Heights are from the thrust face on which the gear runs, 2.2 mm across.

- Takes the drive from a micro servo's motor to the next axis, in two reductions: 4.43 and 4 to 1.
- Turns freely on a fixed steel pin, 1.0 mm.
- Driven at 5.7 centres by a brass pinion: 7 teeth, module 0.3, 20 degrees, shift 0.6, 2.94 over the tips, from -0.1 to 1.3.
- Drives at 6.2 centres, on the opposite side, a wheel of 40 teeth, module 0.25, 25 degrees, 10.16 over the tips, from 1.05 to 1.85.
- A collar 2.2 across stands on that second axis, up to 1.05.
- Another gear on the same pin rests on this one at 2.1.
- 3,770 rpm; 7.5 N mm at stall; greased.
- 100,000 a year.

The two ratios give 31 teeth for the wheel and 10 for the pinion. Loads are small: 7.5 N mm on a base radius of 1.13 is 6.6 N at the pinion's teeth. Acetal carries that, runs well on steel with grease, and lets both sets of teeth come out of one mould.

The wheel is 9.56 over the tips and 0.8 thick, and passes the collar on the second axis with 0.3 to spare. The pinion above it is 3.16 across, with a shift of 0.35 and full root fillets. It covers the whole face of the wheel that it drives.

The bore is 1.03, for free running. A hub 2 across and 0.1 high brings the height to 2.1, so the next gear rubs near the axis, where drag is least. Three pin gates feed the underside. Their scars lie in dimples 0.25 deep, just outside the thrust face.

CAD program (build123d, mm):

```python
"""First gear."""

import math
from collections import namedtuple
from build123d import *

DRAFT = 1
LEAD_IN, INSIDE_R = 0.15, 0.3
GEAR_CENTRES = 6.2
MOTOR_CENTRES = 5.7
DECK_SEAT_DEPTH = 1.7
DECK_T = 0.8
DECK_TOP = DECK_T - DECK_SEAT_DEPTH
THRUST_H = 0.2
Stage = namedtuple("Stage", "module pressure_angle pinion_teeth wheel_teeth shift pinion_d wheel_d centres face tip_clearance")
TIP_CLEARANCE, FIRST_TIP_CLEARANCE = 0.06, 0.08  # the first wheel's wide fillets need the deeper root
STAGES = [
    Stage(0.3, 20, 7, 31, 0.6, 2.94, 9.56, MOTOR_CENTRES, 0.8, FIRST_TIP_CLEARANCE),  # its pinion is hobbed
    Stage(0.25, 25, 10, 40, 0.35, 3.16, 10.16, GEAR_CENTRES, 0.8, TIP_CLEARANCE),
    Stage(0.3, 25, 9, 31, 0.6, 3.56, 9.98, GEAR_CENTRES, 1.8, TIP_CLEARANCE),
    Stage(0.4, 25, 7, 23, 0.45, 3.84, 10.12, GEAR_CENTRES, 4.4, TIP_CLEARANCE),
]
BACKLASH = 0.1  # in modules
GEAR_GAP = 0.25
RUNNING_PLAY = 0.03
HUB_D, HUB_H = 2, 0.1
WEB_T, WEB_INNER_D, WEB_OUTER_D = 1.2, 4.4, 7
GATES, GATE_R, DIMPLE_D, DIMPLE_DEPTH = 3, 1.6, 1, 0.25  # the scars of the pin gates lie sunk in dimples
FACES = [stage.face for stage in STAGES]
WHEEL_Z = [DECK_TOP + THRUST_H + sum(FACES[:k]) + k * GEAR_GAP for k in range(5)]  # undersides of the four wheels and the bearing
PIN_D = 1
UP = (Align.CENTER, Align.CENTER, Align.MIN)
DOWN = (Align.CENTER, Align.CENTER, Align.MAX)


def polar(radius, degrees):
    return radius * math.cos(math.radians(degrees)), radius * math.sin(math.radians(degrees))


def level(z, y=0):
    """A level sketch plane with its origin on the centre line."""
    return Plane((0, y, z), (1, 0, 0), (0, 0, 1))


def edges_at(part, z):
    """The edges that lie level at that height."""
    return [e for e in part.edges() if abs((e @ 0).Z - z) + abs((e @ 0.5).Z - z) + abs((e @ 1).Z - z) < 1e-4]


def involute(angle):
    return math.tan(angle) - angle


def fillet_end(root_r, base_r, half_gap):
    """The radius at which a full root fillet runs tangent into the flanks. half_gap is in radians at the base circle, below which a flank is radial."""
    fillet_r = root_r * math.sin(half_gap) / (1 - math.sin(half_gap))
    if fillet_r <= base_r * math.tan(half_gap):
        return fillet_r / math.tan(half_gap)
    for _ in range(20):  # on the involute, the gap widens as the fillet's centre rises
        fillet_r = base_r * (half_gap + involute(math.acos(base_r / (root_r + fillet_r))))
    return math.hypot(base_r, math.sqrt((root_r + fillet_r) ** 2 - base_r ** 2) - fillet_r)


def spur_outline(module, pressure_angle, teeth, shift, tip_r, root_r, backlash, first_tooth):
    """Involute teeth with full root fillets; one tooth points along first_tooth, in degrees."""
    pressure, pitch_r, step = math.radians(pressure_angle), module * teeth / 2, 360 / teeth
    thickness = module * (math.pi / 2 + 2 * shift * math.tan(pressure) - backlash)
    base_r, half_tooth = pitch_r * math.cos(pressure), thickness / (2 * pitch_r) + involute(pressure)
    form_r = fillet_end(root_r, base_r, math.pi / teeth - half_tooth)
    start_r = max(form_r, base_r)
    radii = [start_r + (tip_r - start_r) * (k / 4) ** 1.5 for k in range(5)]
    flank = [(r, math.degrees(half_tooth - involute(math.acos(base_r / r)))) for r in radii]
    foot, tip = flank[0][1], flank[-1][1]
    with BuildSketch() as outline:
        with BuildLine():
            for at in (first_tooth + k * step for k in range(teeth)):
                for side in (-1, 1):
                    Spline(*[polar(r, at + side * half) for r, half in flank])
                    if base_r > form_r:
                        Line(polar(form_r, at + side * foot), polar(base_r, at + side * foot))
                ThreePointArc(polar(tip_r, at - tip), polar(tip_r, at), polar(tip_r, at + tip))
                ThreePointArc(polar(form_r, at + foot), polar(root_r, at + step / 2), polar(form_r, at + step - foot))
        make_face()
    return outline.sketch


def pinion_outline(stage, toward):
    module, pressure_angle, teeth, _, shift, tip_d, wheel_d, centres, _, clearance = STAGES[stage]
    return spur_outline(module, pressure_angle, teeth, shift, tip_d / 2, centres - wheel_d / 2 - clearance, 0, toward)


def wheel_outline(stage, toward):
    """The wheel takes the backlash, and the shift that the centre distance leaves; a gap faces its pinion."""
    module, pressure_angle, small, teeth, pinion_shift, pinion_d, tip_d, centres, _, clearance = STAGES[stage]
    pressure = math.radians(pressure_angle)
    working = math.acos(module * (small + teeth) / 2 * math.cos(pressure) / centres)
    shift = (involute(working) - involute(pressure)) * (small + teeth) / (2 * math.tan(pressure)) - pinion_shift
    return spur_outline(module, pressure_angle, teeth, shift, tip_d / 2, centres - pinion_d / 2 - clearance, BACKLASH, toward + 180 / teeth)


def gate_dimples():
    """Three dimples in the underside of a moulded gear."""
    with BuildPart() as dimples:
        with PolarLocations(GATE_R, GATES):
            Cone(DIMPLE_D / 2, DIMPLE_D / 2 - DIMPLE_DEPTH / 2, DIMPLE_DEPTH, align=UP)
    return dimples.part


stage = 0
height = WHEEL_Z[2] - WHEEL_Z[0]
axle_d = PIN_D
wheel_toward = -90

face, bore_r = FACES[stage], (axle_d + RUNNING_PLAY) / 2
with BuildPart() as gear:
    extrude(wheel_outline(stage, wheel_toward), amount=face)
    with BuildSketch(level(face)):
        add(pinion_outline(stage + 1, 90 if stage != 1 else -90))
    extrude(amount=height - face - HUB_H)
    with Locations((0, 0, height)):
        Cylinder(HUB_D / 2, HUB_H, align=DOWN)
    if face > WEB_T:
        with BuildSketch(level(face)):
            Circle(WEB_OUTER_D / 2)
            Circle(WEB_INNER_D / 2, mode=Mode.SUBTRACT)
        extrude(amount=WEB_T - face, taper=5 * DRAFT, mode=Mode.SUBTRACT)
        fillet(edges_at(gear, WEB_T), INSIDE_R)
    Cylinder(bore_r, height, align=UP, mode=Mode.SUBTRACT)
    Cone(bore_r + LEAD_IN, bore_r, LEAD_IN, align=UP, mode=Mode.SUBTRACT)
    add(gate_dimples(), mode=Mode.SUBTRACT)

result = gear.part
```
